A slide turns the press of one of ten keys into a distance: 0.8 mm to the left for each unit of the digit. A lever multiplies this 12.5 times, errors included.

x runs right from the first key column, s up from the line midway between the two key rows, h up from the stems' tips at rest.
- Stems: 4 mm, round-ended, at x = 0, 25, 50, 75, 100. Digits 0 to 4 at s = -11.75, 5 to 9 at s = 11.75. They latch 8.6 mm down and can reach 9.4. From 5.6 to 12.8 mm above its tip each swells to a barb of up to 7 mm, which comes down with it.
- Guide plates: x = -29.5 to -28 and 143.5 to 145, with slots 26.3 x 1.51 mm at h = -17.
- Lever pin: 6 mm, at x = 124.1, s = 3.9 or -1.7 depending on the bank, wandering up to 0.6 mm further up.
- Fixed 10 mm post at x = 120.5, s = -13.2.
- A 5 mm coil spring on the left guide returns the slide.
- Room: h = 4 to -21.
- Key blows of 30 N.
- 240 a year, two per machine.

Stems rub on it and errors grow 12.5 times, so it is hardened spring-steel strip, 1.21 mm thick. It is bent to a channel whose two flanges stand under the two key rows. The bend radius is four thicknesses, so the strip doesn't crack.

Each flange has a notch per key: a ramp at 51 degrees to the stem, then an upright land. Key 9 needs 7.2 mm of slide, which takes 7.2 / tan 51 = 5.8 mm of press. The ramp ends before the latched depth, so the tip's side rests on the land and extra depth changes nothing.

The lands and the lever pin's slot are milled in one set-up, because 0.1 mm between them becomes 1.25 mm at the lever's end. The slot is 6.05 mm wide and long enough for both pin positions, so one part serves both banks.

Tongues 26 mm wide run in the guides, a spigot holds the spring, and a shoulder stops the slide 0.5 mm past 9. The body is cut away round the post.

The part in FreeCAD (millimetres):

```python
"""Selector. Its ten lands and the link pin's slot are milled in one set-up. The origin is at the brief's x = 73.5, s = 0, h = 36"""

from math import radians, tan

import FreeCAD as App
import Part
from FreeCAD import Vector

STRIP = 1.52
SLIDE_T = 1.21
PLAY = 0.05
TEETH = 9
TRACK = 10
ZERO_X = 92
KEY_X = [-73.5 + 25 * k for k in range(5)]
KEY_S = [29 + 23.5 * k for k in range(4)]
ROW = KEY_S[1] - KEY_S[0]
STROKE = 9.4
TIP_D = 4
TIP_W = -34
GUIDE_X = (-103, 70)
BAR_X = (-84, 39.5)
TONGUE_X = (-105.5, 82)
TONGUE_W = 26
NECK_X = 61
NECK_S = -7.5
SPIGOT = (1.9, 3.2)
LATCH_B = 36
SELECTOR_W, SELECTOR_R, RAMP_TOP, RAMP_END, RAMP_DEPTH, STEP = -53.6, 4.85, -34.5, 11.5, 8.3, 0.8
RAMP_SLOPE = 51
KEY_LEAN, OVERTRAVEL = 0.07, 0.5  # what a stem's tip gives in its play; from digit 9 to the selector's stop
RATIO, SELECTOR_TRAVEL = TRACK / STEP, TEETH * STEP + OVERTRAVEL
LEVER_X = ZERO_X - TEETH * TRACK / 2
LINK_D = 6
LINK_SLOT = (-2.3, 4.9)


def prism(points, direction):
    """A closed polygon, extruded."""
    return Part.Face(Part.makePolygon(points + points[:1])).extrude(direction)


def trough(width, floor, radius):
    """A bar as long as the body, from floor up to RAMP_TOP, with its two lower edges rounded."""
    bar = Part.makeBox(BAR_X[1] - BAR_X[0], width, RAMP_TOP - floor, Vector(BAR_X[0], -width / 2, floor))
    lower = [e for e in bar.Edges if e.BoundBox.XLength > 1 and e.BoundBox.ZMax < floor + 1]
    return bar.makeFillet(radius, lower)


def slide(width, start):
    """A selector from the left: spring spigot, tongue, shoulder that stops on the guide, body, neck past the lever's post, tongue."""
    (x0, x1), (spigot, slit), tongue, stop = BAR_X, SPIGOT, TONGUE_W / 2, GUIDE_X[0] + STRIP + SELECTOR_TRAVEL
    half = [(start, spigot), (x0, spigot), (x0, slit), (start, slit), (start, tongue), (stop, tongue), (stop, tongue + 2), (x0 - 2, tongue + 2),
            (x0 - 2, width / 2), (x1 + 2, width / 2), (x1 + 2, tongue), (TONGUE_X[1], tongue)]
    outline = half + [(x, -y) for x, y in half[::-1]]
    neck = Part.makeBox(NECK_X - x1, NECK_S + LATCH_B, SLIDE_T, Vector(x1, -LATCH_B, SELECTOR_W))
    return prism([Vector(x, y, SELECTOR_W) for x, y in outline], Vector(0, 0, SLIDE_T)).cut(neck)


LAND_X = [KEY_X[digit % 5] + digit * STEP + KEY_LEAN - TIP_D / 2 for digit in range(10)]
RAMP_FLOOR, LINK_X = TIP_W - TIP_D / 2 - STROKE - 1, LEVER_X + (ZERO_X - LEVER_X) / RATIO


def ramp(digit):
    """The notch under a key: a slope, then an upright land, so that the key's depth doesn't change the digit."""
    run = tan(radians(RAMP_SLOPE))
    x, knee, top = LAND_X[digit], TIP_W - RAMP_DEPTH, RAMP_TOP + 1
    back = KEY_X[digit % 5] + RAMP_END if digit % 5 < 4 else BAR_X[1] + 3
    outline = [(x - (top - knee) * run, top), (x, knee), (x, RAMP_FLOOR), (back, RAMP_FLOOR), (back, top)]
    return prism([Vector(px, 0, pz) for px, pz in outline], Vector(0, ROW if digit > 4 else -ROW, 0))


r = (LINK_D + PLAY) / 2
y0, y1 = LINK_SLOT
a, b = Vector(LINK_X + r, y1, SELECTOR_W), Vector(LINK_X - r, y1, SELECTOR_W)
c, d = Vector(LINK_X - r, y0, SELECTOR_W), Vector(LINK_X + r, y0, SELECTOR_W)
link_slot = Part.Face(Part.Wire([
    Part.Arc(a, Vector(LINK_X, y1 + r, SELECTOR_W), b).toShape(),
    Part.LineSegment(b, c).toShape(),
    Part.Arc(c, Vector(LINK_X, y0 - r, SELECTOR_W), d).toShape(),
    Part.LineSegment(d, a).toShape(),
])).extrude(Vector(0, 0, SLIDE_T))

channel = trough(ROW + SLIDE_T, SELECTOR_W, SELECTOR_R + SLIDE_T).cut(
    trough(ROW - SLIDE_T, SELECTOR_W + SLIDE_T, SELECTOR_R)
)
part = channel.fuse(slide(ROW - SLIDE_T - 2 * SELECTOR_R, TONGUE_X[0])).removeSplitter()
for digit in range(10):
    part = part.cut(ramp(digit))

result = part.cut(link_slot).removeSplitter()
Part.show(result)
```
